A compressor rotor must never touch the wall at its discharge end. A roller bearing's rib stops it 0.03 mm short, and the place of that bearing's outer ring decides the stop. This part sets that place.

- It lies in a 52 mm bore, between the housing's shoulder and the bearing's outer ring (52 mm outside, with a flat face from 44 to 50 mm).
- The shoulder is open inside 43 mm, and nothing may stand further in.
- The space between shoulder and ring is nominally 2 mm, and differs by some hundredths from one housing to the next.
- The stack is clamped with up to 15 kN.
- It must drop in and lift out by hand through a deep opening, for gauging.
- Hot oil, 110 °C. 3,000 a year.

The housing's depth varies, so the correction goes into a cheap flat ring: 2 mm thick, ground to the thickness that each machine needs. Only the two faces matter. The outline is laser cut from C45 sheet, and the faces are ground flat and parallel.

The outside is 51.4 mm, 0.3 mm free all round, so it drops in without jamming and can be taken out again to be ground. The bore is 43.8 mm, wider than the shoulder's edge. The ring can lie 0.3 mm off centre, and with a bore of 43 mm, the size of that edge, it would then stand 0.3 mm further in than the shoulder, which is not allowed. The bore is 0.8 mm larger: 0.6 mm for the play, and 0.2 mm because the laser cuts bore and outside only to ±0.1 mm. The bearing's ring touches it only from 44 to 50 mm. The clamped area is π/4 x (50² - 44²) = 443 mm², so 15 kN presses it with 34 MPa. C45 takes that unhardened.

The model, in build123d:

```python
"""Female spacer."""

from build123d import *

NJ2205 = (25, 52, 18, 7.5, 13, 31.5, 34.7)
SPACER_T, SPACER_PLAY, SHOULDER_H = 2, 0.6, 4.5  # the shim between an NJ's outer ring and the housing's shoulder
LASER_PLAY = 0.2  # bore and outside are each cut to 0.1 either way
roller = NJ2205

with BuildPart() as ring:
    with BuildSketch():
        Circle((roller[1] - SPACER_PLAY) / 2)
        Circle((roller[1] + SPACER_PLAY + LASER_PLAY) / 2 - SHOULDER_H, mode=Mode.SUBTRACT)  # never inside the shoulder's edge, even off centre
    extrude(amount=SPACER_T)

result = ring.part
```
